We need a cover for the rear opening of a robot's elbow. It keeps fingers and wires out (IP40), takes knocks, and comes off for service.

Datum: in the plane of the casting's flat rim, midway across and straight out from the elbow's axis; x across, v up, h outward. The rim's outline is 118 mm wide and runs from v = −57 to 88.5, with corners of about 20 mm radius. It has M3 threads at (±44, 78.5) and (±44, −46).

A motor with a 40 mm square end stands in the opening at v = −22 and reaches up to 15 mm above the rim.

The elbow turns about an axis along x, 50 mm below the rim at v = 0. Anything more than 109 mm from that axis hits the upper arm. Indoors, 0 to 45 °C, 1,200 a year.

A closed, rounded shell with no load beyond knocks suits ABS, and 1,200 a year justifies an injection mould. I keep it to a straight pull: the sides lean inward from the rim all the way up, and nothing needs a slide. The wall is nominally 2.5 mm.

The rim is 0.3 mm inside the casting's outline on each side, so small errors do not leave a proud edge. The rear face leans 10 degrees to the rim and lies 28 mm above it at v = 0. That leaves about 10 mm over the motor. The upper rear edge comes to about 108 mm from the elbow's axis, just inside the 109 mm limit.

The four screws sit at the bottom of drafted pockets, 6.4 mm wide for 5.5 mm heads, on 2.5 mm of plastic directly on the rim. Tightening therefore squeezes the plastic and does not bend the shell. Inside, each pocket's wall runs out into the side wall, so the core can still draw.

CAD program (CadQuery, mm):

```python
"""Elbow cover."""

from math import acos, atan2, cos, hypot, pi, radians, sin, tan
import cadquery as cq

DRAFT = tan(radians(1))
CLEAR = {2.5: 2.9, 3: 3.4, 4: 4.5, 5: 5.5}
SEAM_TILT, SEAM_OFF = 10, 50  # the rear cover's seam leans forward
ELBOW_REAR = 77
ELBOW_COVER = {0: (58.7, 88.2, -56.7, 19, 20), 0.4: (57.7, 83.5, -53, 20, 20), 0.72: (55, 73, -47, 22, 19), 0.92: (47, 63, -42, 20, 16), 1: (34, 53, -34, 15, 11)}  # by share of its depth
ELBOW_SCREWS = [(x, v) for x in (-44, 44) for v in (78.5, -46)]
COVER_WALL, COVER_SEAT = 2.5, 2.5


def outline(circles, grow=0.0):
    """The wire that a string makes round circles (u, v, r), taken anticlockwise."""
    circles = [(u, v, r + grow) for u, v, r in circles]
    pairs = list(zip(circles, circles[1:] + circles[:1]))
    normals = [atan2(b[1] - a[1], b[0] - a[0]) - acos((a[2] - b[2]) / hypot(b[0] - a[0], b[1] - a[1])) for a, b in pairs]
    on = lambda c, t: (c[0] + c[2] * cos(t), c[1] + c[2] * sin(t))
    path = cq.Workplane("XY").moveTo(*on(circles[0], normals[0]))
    for (a, b), t, after in zip(pairs, normals, normals[1:] + normals[:1]):
        turn = (after - t) % (2 * pi)
        path = path.lineTo(*on(b, t)).threePointArc(on(b, t + turn / 2), on(b, t + turn))
    return path.close().val()


def crowned(half, top, bottom, r_top, r_bottom, crown=2):
    """The circles of a box section whose top and bottom bulge outward to the middle."""
    r = min(r_top, r_bottom) + 6
    return [(half - r_bottom, bottom + crown + r_bottom, r_bottom), (half - r_top, top - crown - r_top, r_top), (0, top - r, r),
            (r_top - half, top - crown - r_top, r_top), (r_bottom - half, bottom + crown + r_bottom, r_bottom), (0, bottom + r, r)]


def pocket(at, start, end, r, length=14):
    """A screw's pocket with draft, drawn out toward the rim."""
    out = cq.Vector(at[0] / abs(at[0]), at[1] / abs(at[1]), 0).normalized()
    middle = cq.Vector(at[0], at[1], start) + out * (length / 2)
    wide = r + 1.5 * DRAFT * (end - start)
    return (
        cq.Workplane(cq.Plane(origin=middle, xDir=out, normal=(0, 0, 1)))
        .slot2D(length + 2 * r, 2 * r)
        .workplane(offset=end - start)
        .slot2D(length + 2 * wide, 2 * wide)
        .loft(ruled=True)
    )


# Its sections fan from the leaning seam to the upright rear face.
depth = ELBOW_REAR / cos(radians(SEAM_TILT)) - SEAM_OFF
fan = lambda share, less: cq.Location((0, 0, share * depth - less), (SEAM_TILT * share, 0, 0))
outer = [outline(crowned(*row)).moved(fan(share, 0)) for share, row in ELBOW_COVER.items()]
leans = [radians(a) for a in (0, 15, 42, 66, 90)]
inner = [outline(crowned(*row), -COVER_WALL * cos(t)).moved(fan(share, COVER_WALL * sin(t))) for (share, row), t in zip(ELBOW_COVER.items(), leans)]

# What the mould's cavity leaves and what its core fills.
outside = cq.Workplane(obj=cq.Solid.makeLoft(outer))
inside = cq.Workplane(obj=cq.Solid.makeLoft(inner))
for at in ELBOW_SCREWS:
    outside = outside.cut(pocket(at, COVER_SEAT, 50, 3.2, 0.8))
    inside = inside.cut(pocket(at, 0, 50, 3.2 + 0.8 * COVER_WALL))
outside = outside.cut(cq.Workplane("XY").pushPoints(ELBOW_SCREWS).circle(CLEAR[3] / 2).extrude(COVER_SEAT))

shell = outside.cut(inside)

result = shell
```
